- Locks a drone's folding arm open. Turned by hand, it draws two half shells together.
- Datum: x = 0 at the fold pin, running outward on the arm's axis.
- Half shells: together a cone, 52 mm across at x 20 and 48.8 mm at x 55, one half on each side of the fold.
- Beyond them the moving half has an M48 x 3 outside thread from x 60 to 91, then a 40 mm tube.
- At the hinge end the moving half's web stands out past the cone, up to x 15.8.
- To fold, the collar must clear x 55.5 and stay on the arm. It must not creep loose in flight.
- Room: 61 mm across, because a hose runs alongside. When parked it must end before x 150.
- Load: 94 N m of bending at the pin at full thrust, 41 N m in hover, with vibration.
- Outdoors, in spray and dust; 8,000 a year.

The collar has to wedge, so its bore follows the shells' 2.6° taper and is bored to size after moulding. Glass-filled nylon suits a hand-turned ring in spray. The M48 thread is cut on the lathe too, which spares the mould an unscrewing core.

The collar's thread starts at x 65.5, 5.5 mm behind the start of the mating one. But the mouth meets the moving half's web after 4.2 mm, so the collar takes up only 0.38 mm of wear on the cone's diameter. Once it touches the web it no longer wedges, and the worn parts must be replaced. The wall is about 3 mm at the mouth, and falls from 3.6 to 2.8 mm over the thread.

Backed off 36 mm, the mouth stands at x 56, clear of the shells, and the collar rides on the tube with its end at x 139. A groove in the nose holds a 2 mm O-ring, squeezed 15% on the tube, whose drag keeps the collar from walking back.

Outside, 16 tapered ribs give grip. They reach 59.2 mm, inside the hose's limit.

CAD program (CadQuery, mm):

```python
"""Fold collar."""

import math
import cadquery as cq

TUBE_D = 40
TONGUE_TO = 55
CONE_AT = 20
CONE_D = 52
CONE_ANGLE = 2.6
COLLAR_THREAD = 48
COLLAR_PITCH = 3
COLLAR_D, COLLAR_DRAFT, COLLAR_NOSE, COLLAR_TO, COLLAR_RIBS = 58, 1.7, 86, 103, 16
COLLAR_GROOVE = (98.6, 101.3, 21.7)
COLLAR_NUT = (65.5, 91)
COLLAR_SHOULDER = 97
RELIEF_SHORT = 0.3


def lean(height, draft):
    return abs(height) * math.tan(math.radians(draft))


def cone_r(x):
    """Radius of the two half shells, on which the collar wedges."""
    return CONE_D / 2 - (x - CONE_AT) * math.tan(math.radians(CONE_ANGLE))


def collar_cone():
    """The collar's bore from its mouth to its thread, as (station, radius)."""
    return [
        (CONE_AT, cone_r(CONE_AT) + 0.6),
        (CONE_AT + 0.6, cone_r(CONE_AT + 0.6)),
        (TONGUE_TO + 1, cone_r(TONGUE_TO + 1)),
        (COLLAR_NUT[0], COLLAR_THREAD / 2 + 0.15),
    ]


def make_fold_collar(threaded=True):
    """The cone is bored to size."""
    r, thread, (start, end), (near, far, floor) = COLLAR_D / 2, COLLAR_THREAD / 2, COLLAR_NUT, COLLAR_GROOVE
    nose, core, lip = r - lean(COLLAR_NOSE - CONE_AT, COLLAR_DRAFT), thread - COLLAR_PITCH / 2, TUBE_D / 2 + 0.3
    if threaded:
        inside = [
            *collar_cone(),
            (start, thread),
            (end, thread),
            (end, thread + 0.2),
            (COLLAR_SHOULDER - RELIEF_SHORT, thread + 0.2),
            (COLLAR_SHOULDER - RELIEF_SHORT, core),
            (COLLAR_SHOULDER, core),
            (COLLAR_SHOULDER, lip),
            (near, lip),
            (near, floor),
            (far, floor),
            (far, lip),
            (COLLAR_TO, lip),
        ]
    else:
        inside = [
            *[(x, radius - 0.3) for x, radius in collar_cone()[:-1]],
            (start - 0.4, thread - 0.3),
            (start - 0.4, core - 0.1),
            (COLLAR_SHOULDER, core - 0.4),
            (COLLAR_SHOULDER, lip - 0.3),
            (COLLAR_TO, lip - 0.4),
        ]
    outside = [(COLLAR_TO, 23.5), (COLLAR_SHOULDER, nose - 0.5), (COLLAR_NOSE, nose), (CONE_AT, r)]
    collar = cq.Workplane("XY").polyline(inside + outside).close().revolve(360, (0, 0, 0), (1, 0, 0))

    grip = cq.Solid.makeLoft([
        cq.Wire.makeCircle(size, cq.Vector(x, 0, z), cq.Vector(1, 0, 0))
        for x, z, size in ((CONE_AT, r - 0.6, 1.2), (COLLAR_NOSE - 8, nose, 0.6))
    ])
    grips = cq.Workplane("XY").newObject([
        grip.rotate(cq.Vector(0, 0, 0), cq.Vector(1, 0, 0), 360 * k / COLLAR_RIBS)
        for k in range(COLLAR_RIBS)
    ])
    return collar.union(grips)


result = make_fold_collar()
```
